We need the front wall of a small walking robot's torso, 1,000 a year. Datum: midway between the hip axes; x sideways, z up, y forward.
- Two hip servos have their front faces at y 19.5, with screw holes at x ±32.5 ±7, z 19.5. A stalled hip gives 1.67 N m, shared with a rear wall.
- A 20 mm disc turns round each hip axis (x ±32.5, z 0), close in front of the servo.
- Side walls, outside at x ±53.5, have M2 threads on bent flanges at x ±46, z 51 and 75.
- The deck's underside is at z 88.5. Its 40 mm wide lip comes down in front and needs M2 threads at x ±13, z 82.
- A 1.2 mm chest cover must lie flush with the side walls. It takes M2 screws from the sides at y 27, z 44.5 and 83.5.
- A 145 g battery sticks to the front. Its 10.2 x 5.2 mm connector passes at z 26.

Every neighbour meets this piece on a flat face or at a right angle, so it is one laser-cut sheet of 1.52 mm aluminium with two bends.

The side tabs stand 12.5 mm forward with their outer faces at x ±52.3, so the 1.2 mm cover ends flush at 53.5. Tabs and plate carry pressed-in M2 nuts, because the sheet would hold under four turns of thread.

Each hip servo has 2.2 mm holes in the flat. At stall its two screws, 14 mm apart, take 1.67 / 2 / 0.014 = 60 N each. The side walls' screws get 2.4 mm holes, since those threads sit on bent flanges.

In front of the servos the outline is cut away round each hip axis. It stays at least 11.1 mm from the axis, 1.1 mm clear of the disc. The top edge stops 0.2 mm under the deck and is notched 43 mm wide for the bend of the deck's lip. A 16 mm hole with a grommet takes the battery connector.

The part in FreeCAD (millimetres):

```python
"""Front plate. x is sideways and y up, from midway between the hip axes; z is forward, from the hip servos' front faces (the brief's y 19.5)."""

import math
import FreeCAD as App
import Part
from FreeCAD import Vector

SHEET = 1.52
COVER = 1.21
RELIEF = 1.5
CORNER = 1.5
M2_HOLE = 2.2
M2_WIDE = 2.4
CLINCH_HOLE = 4.2
NUT_FLANGE, NUT_AT = 12.5, 7.5  # a flange that carries clinch nuts, and their place on it
GROMMETS = {"Small grommet": (10, 7, 14), "Grommet": (14, 10, 18), "Large grommet": (16, 12, 21)}  # hole, bore, flange
HOLE_RING = 7
MOUNT = 19.5  # from the axis to the middle of the ring of mounting holes
NEAR_HOLES = [(MOUNT - HOLE_RING, y) for y in (-HOLE_RING, HOLE_RING)]
MIDDLE_HOLES = [(MOUNT, y) for y in (-HOLE_RING, HOLE_RING)]
CORNER_HOLES = [(MOUNT + HOLE_RING, y) for y in (-HOLE_RING, HOLE_RING)]
INNER_HOLE = (MOUNT - HOLE_RING, 0)
HIP_X = 32.5
WALL = 53.5
DECK = 90
PLATE_TOP = DECK - SHEET - 0.2
PELVIS_HALF, PELVIS_BOTTOM, ARCH_Z, ARCH_HALF, ARCH_NECK, ARCH_TOP = 19, -8.5, 7.5, 8.5, 3.2, 20.5
PELVIS_HOLE, COLLAR_HOLES = (10, -3), [(32, 81), (36.5, 81)]
PLATE_TAB_Z = 36
COVER_SCREW_Z = (44.5, 83.5)
WALL_SCREW_X = WALL - NUT_AT
WALL_SCREW_Z = (51, 75)
DECK_LIP_HALF = 20
DECK_LIP_SCREW = (13, 82)
BATTERY_LEAD_Z = 26
FRONT_LEAD_HOLES = {"Large grommet": [(0, BATTERY_LEAD_Z)]}
CHEST_HEM = 30

BEND = 2 * SHEET  # from a bend's outside corner to where the flat begins


def both_sides(*points):
    """An outline that is symmetric about y, from the points of its right half."""
    points = [*points, *[(-x, y) for x, y in reversed(points) if x]]
    corners = [Vector(x, y, 0) for x, y in points]
    return Part.Face(Part.makePolygon(corners + corners[:1]))


def holes(d, points):
    return [Part.makeCylinder(d / 2, SHEET + 2, Vector(x, y, -1)) for x, y in points]


def pair(x, y):
    return [(-x, y), (x, y)]


def round_corners(sheet, radius, points):
    middles = [Vector(x, y, SHEET / 2) for x, y in points]
    edges = [e for e in sheet.Edges if any(e.CenterOfMass.distanceToPoint(p) < 0.01 for p in middles)]
    return sheet.makeFillet(radius, edges)


def flange(x, bottom, top):
    """A flange with rounded corners, bent up from the sheet; x is the bend's outside corner."""
    middle = Vector(x - BEND, bottom, BEND)  # of the bend
    slant = Vector(math.sqrt(0.5), 0, -math.sqrt(0.5))
    a = Vector(x - BEND, bottom, 0)
    b = Vector(x, bottom, BEND)
    c = Vector(x, bottom, NUT_FLANGE)
    d = Vector(x - SHEET, bottom, NUT_FLANGE)
    e = Vector(x - SHEET, bottom, BEND)
    f = Vector(x - BEND, bottom, SHEET)
    section = Part.Wire([
        Part.Arc(a, middle + slant * BEND, b).toShape(),
        Part.makeLine(b, c),
        Part.makeLine(c, d),
        Part.makeLine(d, e),
        Part.Arc(e, middle + slant * (BEND - SHEET), f).toShape(),
        Part.makeLine(f, a),
    ])
    leaf = Part.Face(section).extrude(Vector(0, top - bottom, 0))
    ends = [s for s in leaf.Edges if abs(s.CenterOfMass.z - NUT_FLANGE) < 0.01 and abs(s.Length - SHEET) < 0.01]
    return leaf.makeFillet(CORNER, ends)


edge = WALL - COVER
half_arch = [(ARCH_HALF + 2, ARCH_Z), (ARCH_HALF, ARCH_Z), (ARCH_NECK, INNER_HOLE[0] - 1), (ARCH_NECK, ARCH_TOP)]
arch = [(HIP_X - x, z) for x, z in half_arch] + [(HIP_X + x, z) for x, z in reversed(half_arch)]
face = both_sides((PELVIS_HALF, PELVIS_BOTTOM), *arch, (edge - BEND, CHEST_HEM), (edge - BEND, PLATE_TOP))
plate = face.extrude(Vector(0, 0, SHEET))
plate = round_corners(plate, 1, [at for x, z in [(PELVIS_HALF, PELVIS_BOTTOM), *arch] for at in pair(x, z)])

cuts = holes(M2_HOLE, [at for z, y in NEAR_HOLES + MIDDLE_HOLES + CORNER_HOLES for at in pair(HIP_X + y, z)])
cuts += holes(M2_HOLE, pair(*PELVIS_HOLE))
cuts += holes(M2_WIDE, [at for z in WALL_SCREW_Z for at in pair(WALL_SCREW_X, z)])
for piece, points in FRONT_LEAD_HOLES.items():
    cuts += holes(GROMMETS[piece][0], points)
cuts += holes(CLINCH_HOLE, pair(*DECK_LIP_SCREW))
cuts += holes(M2_HOLE, [at for x, z in COLLAR_HOLES for at in pair(x, z)])
# room for the bend of the deck's lip
room = DECK_LIP_HALF + RELIEF
cuts.append(Part.makeBox(2 * room, BEND, SHEET + 2, Vector(-room, DECK - BEND, -1)))
plate = plate.cut(cuts)

ear = flange(edge, PLATE_TAB_Z, PLATE_TOP)
ear = ear.cut([
    Part.makeCylinder(CLINCH_HOLE / 2, SHEET + 2, Vector(edge - SHEET - 1, z, NUT_AT), Vector(1, 0, 0))
    for z in COVER_SCREW_Z
])

result = plate.fuse([ear, ear.mirror(Vector(0, 0, 0), Vector(1, 0, 0))]).removeSplitter()
Part.show(result)
```
